Please design the rear cap that closes a servo motor's encoder chamber and carries the encoder's receptacle. It is hosed with coolant, must hold IP67 and may reach 110 °C.

Measure from the joint plane, rearwards, with +y up and, seen from behind, +x to the left:

- The bracket in front has a round register, 75.8 mm across, which stands 2.1 mm through the plane. It has four M3 threads on a 97 mm circle, the first at 33° from +x.
- A gasket lies in the joint, 87 mm across outside the register, with an ear at each screw.
- The encoder inside is 68 mm across, and its wires loop back to 20 mm.
- The receptacle faces up, its axis at 11.6 mm. It has a 22 mm square flange, four M2.5 screws on a 17 mm square, and a back 12 mm across and 7 mm long. Its own gasket, 22 mm square and 0.8 mm thick when squeezed, lies under the flange and seals it to its seat. Seven wires run from it into the chamber.

Quantity: 12,000 a year.

A die casting in A380 gives cup, ears and receptacle boss in one piece and stands the heat. The side walls lean 3° so that it leaves the die.

The floor is 3 mm thick and its inside lies 22.6 mm behind the joint, 2.6 mm clear of the wires. The mouth is bored to 76 mm for 2.5 mm, which centres the cup on the register with 0.1 mm a side. Four ears, 4.6 mm thick, take the M3 screws outside the gasket's ring.

The receptacle sits on a 23 mm square boss with a flat machined 52 mm above the axis. A slide cores a 14 mm hole from that flat right through the wall, so the receptacle's back and the wires pass without drilling. The four M2.5 threads are blind, 5 mm deep, and open no path for water.

The part in build123d (millimetres):

```python
"""Encoder cover.

z = 0 is the motor's mounting face, 160.4 in front of the joint plane; rearwards is -z, and +y is up.
"""

import functools
import math
from build123d import *

STOCK = 0.5  # on faces that are machined
DRAFT = 1.2  # degrees, outside
CORE_DRAFT = 2  # degrees, inside
TAP_DRILL = {2.5: 2.05, 3: 2.5, 4: 3.3, 8: 6.8, 10: 8.5, 12: 10.2}
PITCH = {2.5: 0.45, 3: 0.5, 4: 0.7, 8: 1.25, 10: 1.5, 12: 1.75}
CLEAR = {2.5: 2.9, 3: 3.4, 4: 4.3, 8: 9}
ROOT_BLEND = 2
BASE_D, BASE_Z = 87, -160
EAR_PCD, EAR_R, EAR_ANGLE = 97, 4.6, 33
REGISTER_D = 76
REGISTER_L = 2.5
GASKET_SET = 0.4
COVER_FRONT = BASE_Z - GASKET_SET
COVER_D, COVER_TAPER, COVER_REAR, COVER_RIM_Z, COVER_EAR_Z = 82, 3, -186, -163.5, -165
COVER_WALL = 3
SIGNAL_Z, BOSS_W, BOSS_TOP = -172, 23, 52
BOSS_BORE, BOSS_DEPTH = 14, 17  # the harness's way, cored right through the wall
SIGNAL_HOLES = 17
UP = (Align.CENTER, Align.CENTER, Align.MIN)
DOWN = (Align.CENTER, Align.CENTER, Align.MAX)


def polar(radius, angle):
    return radius * math.cos(math.radians(angle)), radius * math.sin(math.radians(angle))


def circle_of(pcd, count, first):
    return [polar(pcd / 2, first + k * 360 / count) for k in range(count)]


def square_of(side):
    return [(x * side / 2, y * side / 2) for x, y in ((1, 1), (-1, 1), (-1, -1), (1, -1))]


def lean(depth, angle=CORE_DRAFT):
    return abs(depth) * math.tan(math.radians(angle))


def outline(points, plane=Plane.XY):
    """A closed outline through (x, y) or (x, y, corner radius)."""
    with BuildSketch(plane) as shape:
        Polygon(*[p[:2] for p in points], align=None)
        for x, y, radius in (p for p in points if len(p) == 3):
            fillet(shape.vertices().sort_by_distance((x, y, 0))[0], radius)
    return shape.sketch


def section(points):
    """Half a section, (radius, z), to revolve about the axis."""
    return outline(points, Plane.XZ)


def drafted(sketch, start, end, angle=DRAFT):
    """The sketch drawn out from z = start to z = end, narrowing by the draft angle."""
    prisms = []
    for face in sketch.faces():
        with BuildPart() as prism:
            extrude(face, amount=abs(end - start), dir=(0, 0, 1))
            draft(prism.faces().filter_by(lambda f: abs(f.normal_at().Z) < 0.01), Plane.XY, angle)
            if end < start:
                mirror(about=Plane.XY, mode=Mode.REPLACE)
        prisms.append(Pos(0, 0, start) * prism.part)
    return prisms


def level(z):
    return Plane.XY.offset(z)


def pad(y, z):
    """The plane of a connector's seat on top of the motor."""
    return Plane((0, y, z), x_dir=(1, 0, 0), z_dir=(0, 1, 0))


def drilled(size, thread):
    """Depth of the tap drill's full diameter."""
    return thread + 3 * PITCH[size]


def blind_hole(d, depth, size=None, thread=0):
    """Section of a drilled hole that runs down from z = 0, with its point and its thread."""
    tip = [(d / 2, -depth), (0, -depth - lean(d / 2, 20))]
    return section([(0, 0), *([(size / 2, 0), (size / 2, -thread), (d / 2, -thread)] if size else [(d / 2, 0)]), *tip])


@functools.cache
def bore_of(d, depth, size=None, thread=0):
    with BuildPart() as hole:
        revolve(blind_hole(d, depth, size, thread), Axis.Z)
    return hole.part


def tapped(size, thread):
    return bore_of(TAP_DRILL[size], drilled(size, thread), size, thread)


def root_blends(*stations):
    """Blends at both sides of a box that stands on a cone. Each station: z, half the box's width, the cone's radius."""
    with BuildPart() as blends:
        for z, half, radius in stations:
            with BuildSketch(level(z)):
                x = half + ROOT_BLEND - 0.1
                y = math.sqrt((radius + ROOT_BLEND - 0.1) ** 2 - x * x)
                foot = tuple(v * (radius - 0.3) / math.hypot(x, y) for v in (x, y))
                Polygon((x, y), (half - 0.3, y), (half - 0.3, foot[1]), foot, align=None)
                with Locations((x, y)):
                    Circle(ROOT_BLEND, mode=Mode.SUBTRACT)
        loft()
        mirror(about=Plane.YZ)
    return blends.solids()


EARS = circle_of(EAR_PCD, 4, EAR_ANGLE)
THREAD = {"retainer": 9, "cover": 8, "spring foot": 4.5, "earth": 6.5, "power": 7, "signal": 5, "spring pad": 5, "post": 5.5, "hub": 7, "forcing": 5}  # depths


def eared(diameter):
    """A round outline with the four pointed ears of the encoder cover."""
    flank, depth = polar(EAR_R, 55), 14
    foot = (flank[0] - depth, flank[1] + lean(depth, 35))
    with BuildSketch() as shape:
        Circle(diameter / 2)
        with PolarLocations(EAR_PCD / 2, 4, EAR_ANGLE):
            Circle(EAR_R)
            Polygon(flank, foot, (foot[0], -foot[1]), (flank[0], -flank[1]), align=None)
    return shape.sketch


@functools.cache
def cover_room():
    face, floor, r = COVER_FRONT + STOCK, COVER_REAR + COVER_WALL, REGISTER_D / 2 - 0.4
    with BuildPart() as room:
        revolve(section([(0, face), (0, floor), (r - lean(face - floor, COVER_TAPER), floor, 1.5), (r, face)]), Axis.Z)
    return room.part


@functools.cache
def boss_pocket():
    with BuildPart() as pocket:
        with Locations(pad(BOSS_TOP + STOCK, SIGNAL_Z)):
            Cone(BOSS_BORE / 2 - lean(BOSS_DEPTH), BOSS_BORE / 2, BOSS_DEPTH, align=DOWN)
    return pocket.part


@functools.cache
def cover_casting():
    """The encoder cover as it leaves the die, which parts at its rim; a slide cores the boss."""
    face = COVER_FRONT + STOCK
    with BuildPart() as cover:
        revolve(section([(0, face), (0, COVER_REAR), (COVER_D / 2 - lean(COVER_REAR - COVER_RIM_Z, COVER_TAPER), COVER_REAR, 1.5), (COVER_D / 2, COVER_RIM_Z), (BASE_D / 2 - 0.1, COVER_RIM_Z, 0.8), (BASE_D / 2, face)]), Axis.Z)
        add(drafted(eared(COVER_D - 2), face, COVER_EAR_Z))
        with BuildSketch(mode=Mode.PRIVATE) as boss:
            with Locations((0, BOSS_TOP)):
                Rectangle(BOSS_W + 0.4, 36)
        add(drafted(boss.sketch, face, SIGNAL_Z - BOSS_W / 2))
        add(root_blends(*[(z, BOSS_W / 2 + 0.2 - lean(face - z, DRAFT), COVER_D / 2 - lean(z - COVER_RIM_Z, COVER_TAPER)) for z in (COVER_RIM_Z, SIGNAL_Z - BOSS_W / 2)]))
        with Locations(pad(BOSS_TOP + STOCK, SIGNAL_Z)):
            Box(2 * BOSS_W, 2 * BOSS_W, 20, align=UP, mode=Mode.SUBTRACT)
        add(cover_room(), mode=Mode.SUBTRACT)
        add(boss_pocket(), mode=Mode.SUBTRACT)
    return cover.part


COVER_BORE = [(REGISTER_D / 2 + 0.3, COVER_FRONT), (REGISTER_D / 2, COVER_FRONT - 0.3), (REGISTER_D / 2, COVER_FRONT - REGISTER_L)]

with BuildPart() as cover:
    add(cover_casting())
    revolve(section([(0, COVER_FRONT + 2), (0, COVER_FRONT - REGISTER_L), *COVER_BORE[::-1], (EAR_PCD, COVER_FRONT), (EAR_PCD, COVER_FRONT + 2)]), Axis.Z, mode=Mode.SUBTRACT)
    with Locations(*[(x, y, COVER_FRONT) for x, y in EARS]):
        Hole(CLEAR[3] / 2)
    with Locations(pad(BOSS_TOP, SIGNAL_Z)):
        Box(BOSS_W + 4, BOSS_W + 4, 2, align=UP, mode=Mode.SUBTRACT)
        with Locations(*square_of(SIGNAL_HOLES)):
            add(tapped(2.5, THREAD["signal"]), mode=Mode.SUBTRACT)

result = cover.part
```
